- Job: wall inside a vibrating roller drum. It takes drive from rubber buffers and holds one bearing housing of the vibrating shaft.
- Datum: disc centre, outer face.
- Drum shell: rolled steel, 676 mm bore, slightly out of round; joined to the disc for good.
- Oil tube: 300 mm outside, 8 mm wall; stands oil-tight on the inner face.
- Bearing housing: 169.88 mm spigot entering from outside, its O-ring centred 12 mm deep; 240 mm flange; eight M12 bolts on a 206 mm circle, reaching 20 mm past the flange and set in sealing thread lock.
- Buffers: six, 125 mm wide, with M16 studs 45 mm long on a 480 mm circle. Space behind the disc is free.
- Loads: 2500 N m braking and about 4.8 kN of the machine's weight, both through the buffers; 18 kN turning at 63.5 Hz in the housing.
- The space between shell and oil tube is closed but for a 20 mm vent in the disc at the drum's other end.
- 100 a year.

The disc centres in a shell that isn't truly round, seals an oil bath and passes on torque. I laser-cut it from 20 mm S355, then bore and tap it.

A full-diameter edge would jam in an oval shell. The rim is therefore 672 mm, with three lands that stand out to 675.6 mm. The shell springs over the lands, and the weld closes the 2 mm left between them.

The 170 mm bore leaves 0.12 mm on the housing's spigot. Its mouth opens at 30° for 2.5 mm, so the O-ring isn't cut on entry, and the ring seals well inside the 20 mm thickness.

Eight M12 and six M16 threads go right through. The M12 ones open into the oil bath outside the O-ring, so the thread lock on their bolts must seal them. Braking puts 2500 / 0.24 / 6 = 1.7 kN on each buffer and the weight 4.8 / 6 = 0.8 kN, together 2.5 kN at most, and its stud has 20 mm of thread. A 20 mm hole at 300 mm radius vents the space round the oil tube at this end.

The model, in CadQuery:

```python
"""Travel disc."""

import math
import cadquery as cq

DRUM_D = 700
SHELL_T = 12
DISC_T, DISC_D, DISC_BORE = 20, DRUM_D - 2 * SHELL_T - 4, 170
DISC_LAND = (DRUM_D - 2 * SHELL_T - 0.4, 60)  # diameter of three lands, and short side of the trapezoids that form them, which leaves them 77 mm wide: a shell that is out of round springs over them, and the welds close the 2 mm between
RING_LEAD_IN = (2.5, 30)  # depth and angle, for the housings' O-rings
HOUSING_R = 103
BUFFER = (125, 60, 16, 45)
DRIVE_BUFFER_R = 240


def tan(a):
    return math.tan(math.radians(a))


def drum_disc():
    r, half = DISC_D / 2, DISC_LAND[1] / 2
    land = (
        cq.Workplane("XY")
        .polyline([(r - 8, -half - 16), (r + 8, -half), (r + 8, half), (r - 8, half + 16)])
        .close()
        .extrude(-DISC_T)
    )
    disc = cq.Workplane("XY").circle(r).extrude(-DISC_T)
    for angle in (30, 150, 270):
        disc = disc.union(land.rotate((0, 0, 0), (0, 0, 1), angle))
    disc = disc.intersect(cq.Workplane("XY").circle(DISC_LAND[0] / 2).extrude(-DISC_T))

    depth, angle = RING_LEAD_IN
    return (
        disc.faces(">Z")
        .workplane(origin=(0, 0, 0))
        .cskHole(DISC_BORE, DISC_BORE + 2 * depth * tan(angle), 2 * angle)
        .polarArray(HOUSING_R, 22.5, 360, 8)
        .hole(12)
        .pushPoints([(300, 0)])
        .hole(20)  # vents the drum's hollow
    )


result = (
    drum_disc()
    .faces(">Z")
    .workplane(origin=(0, 0, 0))
    .polarArray(DRIVE_BUFFER_R, 30, 360, 6)
    .hole(BUFFER[2])
)
```
